Each suction tool of a picking robot plugs into the arm by itself, many times a day, and the joint must guide it, carry side load and pass vacuum. Datum is the face where tool and arm meet. On the arm's side is an anodised aluminium socket, 30.1 mm across and 22.5 deep, with an air hole at its centre. On the tool's side a ring magnet with a 34 mm bore lies in the first 2.1 mm, and behind it the tool's body has a 16 mm bore that leads to its air chamber 19.6 mm deep. Magnets pull the joint together with 85 N. A 2 kg load may hang sideways 160 mm from the face. The vacuum is −0.6 bar. 400 a year.

A round part with a bore, a groove and a stem is a turning job. I choose free-cutting brass because it slides well on anodised aluminium, and here the plug should wear before the arm's socket does.

The plug is 30 mm across, which leaves 0.1 mm of play, and reaches 22 mm in, 0.5 short of the socket's floor, so the rims always meet first and set the tool's length. A 2 mm chamfer at the nose finds the hole when the arm is slightly off. The side load makes 3.1 N m. The plug's length takes it, so the magnets needn't.

A groove near the nose, 2.7 wide and 26.7 at its floor, holds a 2 mm O-ring. The socket leaves it 1.7 mm, a squeeze of 15%: tight for vacuum, still light to pull. The stem is 10 mm long and 0.06 over the body's bore, pressed in. Under 3.1 N m it sees about 8 MPa. A 5 mm bore carries the air.

CAD program (FreeCAD, mm):

```python
"""Tool plug."""

import FreeCAD as App
import Part
from FreeCAD import Vector

LEAD_IN = 0.5
GRIP = 0.02
PLUG_D, PLUG_LENGTH, STEM_D, STEM_LENGTH, AIR_D = 30, 22, 16, 10, 5
MAGNET, MAGNET_SUNK = (44, 34, 2), 0.1  # sunk so that they never strike; the pair holds about 85 N
MAGNET_SEAT = MAGNET[2] + MAGNET_SUNK
O_RING_Z = -16
O_RING_GROOVE = (26.7, 2.7)


def half_section(points):
    """A half section in (radius, z); a third number chamfers that corner."""
    outline = []
    for before, point, after in zip([points[-1], *points], points, [*points[1:], points[0]]):
        here = Vector(point[0], 0, point[1])
        if len(point) > 2:
            for other in (before, after):
                along = Vector(other[0], 0, other[1]) - here
                along.normalize()
                outline.append(here + along * point[2])
        else:
            outline.append(here)
    return Part.Face(Part.makePolygon([*outline, outline[0]]))


def turned(*points):
    return half_section(points).revolve(Vector(0, 0, 0), Vector(0, 0, 1), 360)


r, stem, bottom = PLUG_D / 2, (STEM_D + 3 * GRIP) / 2, O_RING_GROOVE[0] / 2
near, far = O_RING_Z - O_RING_GROOVE[1] / 2, O_RING_Z + O_RING_GROOVE[1] / 2
plug = turned((AIR_D / 2, -PLUG_LENGTH), (r, -PLUG_LENGTH, 2), (r, near), (bottom, near), (bottom, far), (r, far),
              (r, MAGNET_SEAT), (stem, MAGNET_SEAT), (stem, MAGNET_SEAT + STEM_LENGTH, LEAD_IN), (AIR_D / 2, MAGNET_SEAT + STEM_LENGTH))

result = plug
Part.show(result)
```
